A robot thumb swings on a 6 mm spindle that runs through a small worm drive, and this part must carry the spindle so that the drive feels torque only. The datum is the spindle's axis at the drive's lower face: the drive is 12 mm high and 12 mm wide, reaches 25 mm behind the axis, and has two M2 threads in its top, 14 and 21 mm behind it. The palm's plate lies 34 mm behind the axis, with two M3 screws at heights of 1.5 and 10.5 mm, and the thumb's hub begins at 18.5 mm. The thumb's tip can be pushed with 20 N at 109 mm height, toward the palm or away from it. Make 200 a year, for a hand that allows about 13 mm of width here.

The push tips the spindle, so it needs two bearings as far apart as the drive allows. I put an ear above and below the drive, each 4 mm thick with an 8 mm seat for a plain bush. The upper bush is 6 mm long and stands out, and the thumb's hub runs on its end.

The bush centres lie 17.6 mm apart. The upper one carries 20 x 111 / 17.6 = 126 N, or 3.5 MPa on 6 x 6 mm. The lower one carries 20 N less, 106 N, but is only 4 mm long, so it is pressed harder, with 4.4 MPa on 6 x 4 mm. That is still little for a plain bush.

The yoke is milled from 7075 bar, 12 mm wide like the drive and rounded about the axis. Both seats are reamed in one pass before the gap is cut, so they stay in line. The gap is 12.2 mm high, which leaves the drive 0.2 mm of play, with 3 mm radii in its corners. Two holes in the upper ear take the drive's M2 screws. A 6 mm web at the back is tapped M3 for the palm's screws.

The model, in CadQuery:

```python
"""Thumb yoke. Its two bushes carry the thumb's spindle, so that the worm drive between them feels torque only.
The origin, which is SWING_AT in the hand, lies on the spindle's axis, 18 above the drive's lower face; the palm's plate is on -x."""

import cadquery as cq

PITCH = {3: 0.5}
CLEAR = {2: 2.4}
PLATE_X, PLATE = -8, 3                          # frame plate inside the palm
SWING_AT = (29, 20, 51)
GEAR_MOTOR = dict(width=12, low=-18, high=-6, screws=(-21, -14))    # from SWING_AT
YOKE = dict(ear=4, web=6, play=0.2, corner=3, bush=8, screws=(-16.5, -7.5))

YOKE_BACK = PLATE_X + PLATE - SWING_AT[0]
YOKE_LOW = GEAR_MOTOR["low"] - YOKE["play"] - YOKE["ear"]
YOKE_HIGH = GEAR_MOTOR["high"] + YOKE["ear"]

# Round about the swing axis, and straight from there back toward the palm.
half = GEAR_MOTOR["width"] / 2
outline = (
    cq.Workplane("XY", origin=(0, 0, YOKE_LOW))
    .moveTo(0, -half)
    .threePointArc((half, 0), (0, half))
    .lineTo(YOKE_BACK, half)
    .lineTo(YOKE_BACK, -half)
    .close()
    .extrude(YOKE_HIGH - YOKE_LOW)
)

# Between the ears
gap = (
    cq.Workplane("XY")
    .box(
        GEAR_MOTOR["width"] - YOKE_BACK,
        2 * GEAR_MOTOR["width"],
        GEAR_MOTOR["high"] - GEAR_MOTOR["low"] + YOKE["play"],
        centered=(False, True, False),
    )
    .edges("|Y and <X")
    .fillet(YOKE["corner"])
    .translate((YOKE_BACK + YOKE["web"], 0, GEAR_MOTOR["low"] - YOKE["play"]))
)

bushes = (
    cq.Workplane("XY", origin=(0, 0, YOKE_LOW))
    .circle(YOKE["bush"] / 2)
    .extrude(YOKE_HIGH - YOKE_LOW)
)

# The drive's screws pass through the upper ear only.
motor_screws = (
    cq.Workplane("XY", origin=(0, 0, GEAR_MOTOR["high"]))
    .pushPoints([(x, 0) for x in GEAR_MOTOR["screws"]])
    .circle(CLEAR[2] / 2)
    .extrude(YOKE["ear"])
)

# M3 threads from the back, through the web
yoke_screws = (
    cq.Workplane("YZ", origin=(YOKE_BACK, 0, 0))
    .pushPoints([(0, z) for z in YOKE["screws"]])
    .circle(3 / 2)
    .extrude(YOKE["web"] + 1 + 2 * PITCH[3])
)

result = outline.cut(gap).cut(bushes).cut(motor_screws).cut(yoke_screws)
```
